This cam tells a robot's controller when the elbow nears either end of its travel. It lies on the forearm's flat aluminium top and passes under four inductive switches fixed to the upper arm. Angles count round the elbow axis from the forearm's direction.

- Switches: 8 mm faces at 60 mm radius, 3 mm above the forearm's top; they sense steel within 2 mm.
- Two switches arrive from the negative side and must trip at −16°; two arrive from the positive side and must trip at 25°.
- Once tripped, a switch must stay so for up to 34° more, until the arm is on its rubber stop.
- Two M4 taps in the forearm at 71 mm radius, at −7° and 7°.
- Trip points must be adjustable by 1° each way.
- 1,200 a year.

One arc can serve all four switches, because each pair meets a different end of it. It runs from −16° to 25°. Those 41° are longer than the 34° of overrun, so each switch stays tripped up to the stop.

The material has to be magnetic steel, and 2 mm of DC01 suits the gap: it brings the surface within 1 mm of the switches. Off the cam they see only aluminium 3 mm away, beyond their range. The arc is 10 mm wide, 1 mm more than the switch face on each side.

A tab reaches outward to 76 mm for the two screws. Its slots run along the circle and are 2.5 mm longer than they are wide, which at 71 mm radius gives the 1° each way. It is a flat piece, so the laser does it all; then it is tumbled and blackened.

The model, in build123d:

```python
"""Elbow cam."""

import math
from build123d import *

SWITCH_R = 60
CAM_ANGLES, CAM_W, CAM_SCREW_R, CAM_SCREW_ANGLE, CAM_SLOT = (-16, 25), 10, 71, 7, 2.5  # one cam works the elbow's four switches; its slots set it by a degree each way
FLAG_T = 2
CUT = Mode.SUBTRACT


def outline(points, radius=0):
    """A closed outline; a point's third number is its own corner radius."""
    area = sum(a[0] * b[1] - b[0] * a[1] for a, b in zip(points, points[1:] + points[:1]))
    points = points if area > 0 else points[::-1]
    with BuildSketch() as sketch:
        Polygon(*[p[:2] for p in points], align=None)
        for p in points:
            if r := p[2] if len(p) > 2 else radius:
                fillet(sketch.vertices().sort_by_distance((*p[:2], 0))[0], r)
    return sketch.sketch


def sector(inner, outer, start, end):
    with BuildSketch() as plan:
        Circle(outer)
        add(outline([(0, 0), *[polar(2 * outer, start + (end - start) * k / 3) for k in range(4)]]), mode=Mode.INTERSECT)
        Circle(inner, mode=CUT)
    return plan.sketch


def polar(radius, angle):
    return radius * math.cos(math.radians(angle)), radius * math.sin(math.radians(angle))


CAM_SCREWS = [polar(CAM_SCREW_R, s * CAM_SCREW_ANGLE) for s in (-1, 1)]

with BuildPart() as cam:
    with BuildSketch():
        add(sector(SWITCH_R - CAM_W / 2, SWITCH_R + CAM_W / 2, *CAM_ANGLES))
        add(sector(SWITCH_R, CAM_SCREW_R + 5, -CAM_SCREW_ANGLE - 5, CAM_SCREW_ANGLE + 5))
        with Locations(*[Location(at, s * CAM_SCREW_ANGLE) for at, s in zip(CAM_SCREWS, (-1, 1))]):
            SlotCenterToCenter(CAM_SLOT, 4.3, 90, mode=CUT)
    extrude(amount=FLAG_T)

result = cam.part
```
